Please design the tray that carries the two battery packs under a drone's lower plate. Each pack is 61 wide, 206 long and 91 mm high and weighs 2.6 kg. They slide in from the rear, side by side, with a 3 mm divider between them.

Take x from the centreline and y rearward from the packs' front faces. The plate has 3.4 mm holes at x ±75.5 and y 16, 98 and 180. A hold-down 3.2 mm thick lies between packs and plate and needs 0.6 mm of play. The divider has a tab 3 x 16 mm, at y 150 to 166, that must be located at the bottom. So must the tongue of a rear gate, 30 x 3.04 mm, centred at y 211. The belly skin is 108 mm below the plate. It ends at y 52; behind it lies the battery door, whose floor rises to 102 mm below the plate at y 218.

A hard landing gives 7 g. Cooling air should reach the packs. We need 50 a year.

The tray has to guide the packs closely, hang from a flat plate and weigh little. One strip of 1.21 mm 5052 sheet does all of that: laser-cut, then folded four times into a trough with two 17 mm flanges. It needs no tooling of its own.

Inside it is 126.6 mm wide. Two packs and the divider take 125, which leaves 0.4 mm at each of the four gaps. The inside depth is 94.8 mm: pack, play and hold-down.

In the landing the packs pull with 5.2 x 9.81 x 7 = 357 N, or 60 N on each of six M3 screws, so the flanges need nothing stronger.

The length is 218 mm, which leaves 5 mm of floor behind the gate's slot. The gate's slot has 0.2 mm of play all round; the divider's has 0.2 mm at its sides and 0.7 at its ends. Four windows in the walls and four in the floor let air reach the packs and save about 93 g. Their corners have a 12 mm radius.

The part in CadQuery (millimetres):

```python
"""Battery tray."""

import cadquery as cq

SIDES = (1, -1)
CLEARANCE = {2.5: 2.9, 3: 3.4, 4: 4.5, 5: 5.5, 6: 6.4}
PACK = (61, 206, 91)
PACK_Y = 128
PACK_PLAY = 0.4
TRAY_T, TRAY_W, TRAY_H, TRAY_FLANGE, TRAY_L, TRAY_SCREWS = 1.21, 129, 96, 17, 218, (16, 98, 180)
DIVIDER_T = 3
DIVIDER_TAB = (150, 166)
PACK_X = (DIVIDER_T + PACK[0]) / 2 + PACK_PLAY
PAD_SQUEEZED = 3.5
GATE_T = 3.04
GATE_TONGUE = (30, 4)
GATE_Y = PACK_Y + PACK[1] + PAD_SQUEEZED

TRAY_BOLT_X = TRAY_W / 2 + TRAY_FLANGE - 6
WINDOW_Y = [share * TRAY_L for share in (0.26, 0.74)]


def both(half):
    """The corners of one half, and their mirror images across u = 0."""
    return [*half, *((-u, v) for u, v in reversed(half))]


def floor_windows(points, width, length, radius):
    """Cutters through the tray's floor, with rounded corners."""
    return (
        cq.Workplane("XY", origin=(0, 0, -TRAY_H))
        .pushPoints(points)
        .rect(width, length)
        .extrude(TRAY_T)
        .edges("|Z")
        .fillet(radius)
    )


TRAY_SECTION = both([
    (TRAY_W / 2, -TRAY_H),
    (TRAY_W / 2, -TRAY_T),
    (TRAY_W / 2 + TRAY_FLANGE, -TRAY_T),
    (TRAY_W / 2 + TRAY_FLANGE, 0),
    (TRAY_W / 2 - TRAY_T, 0),
    (TRAY_W / 2 - TRAY_T, -TRAY_H + TRAY_T),
])

tray = cq.Workplane("XZ").polyline(TRAY_SECTION).close().extrude(-TRAY_L)

# the bends: insides first, then outsides
tray = (
    tray.edges("|Y")
    .filter(lambda e: abs(e.Center().x) < TRAY_W / 2 + 1 and -TRAY_H + TRAY_T / 2 < e.Center().z < -TRAY_T / 2)
    .fillet(TRAY_T)
)
tray = (
    tray.edges("|Y")
    .filter(lambda e: abs(e.Center().x) < TRAY_W / 2 + 1 and not -TRAY_H + TRAY_T / 2 < e.Center().z < -TRAY_T / 2)
    .fillet(2 * TRAY_T)
)

# screw holes in the flanges
tray = tray.cut(
    cq.Workplane("XY")
    .pushPoints([(side * TRAY_BOLT_X, y) for y in TRAY_SCREWS for side in SIDES])
    .circle(CLEARANCE[3] / 2)
    .extrude(-TRAY_T)
)

# windows in the walls and the floor
tray = tray.cut(
    cq.Workplane("XY")
    .pushPoints([(0, y, -TRAY_H / 2) for y in WINDOW_Y])
    .box(TRAY_W, 76, 62)
    .edges("|X")
    .fillet(12)
)
tray = tray.cut(floor_windows([(side * PACK_X, y) for y in WINDOW_Y for side in SIDES], 36, 76, 12))

# slots for the divider's tab and the gate's tongue
for y, width, length in (
    (sum(DIVIDER_TAB) / 2, DIVIDER_T, DIVIDER_TAB[1] - DIVIDER_TAB[0] + 1),
    (GATE_Y + GATE_T / 2 - PACK_Y, GATE_TONGUE[0], GATE_T),
):
    tray = tray.cut(floor_windows([(0, y)], width + 0.4, length + 0.4, 0.2))

result = tray
```
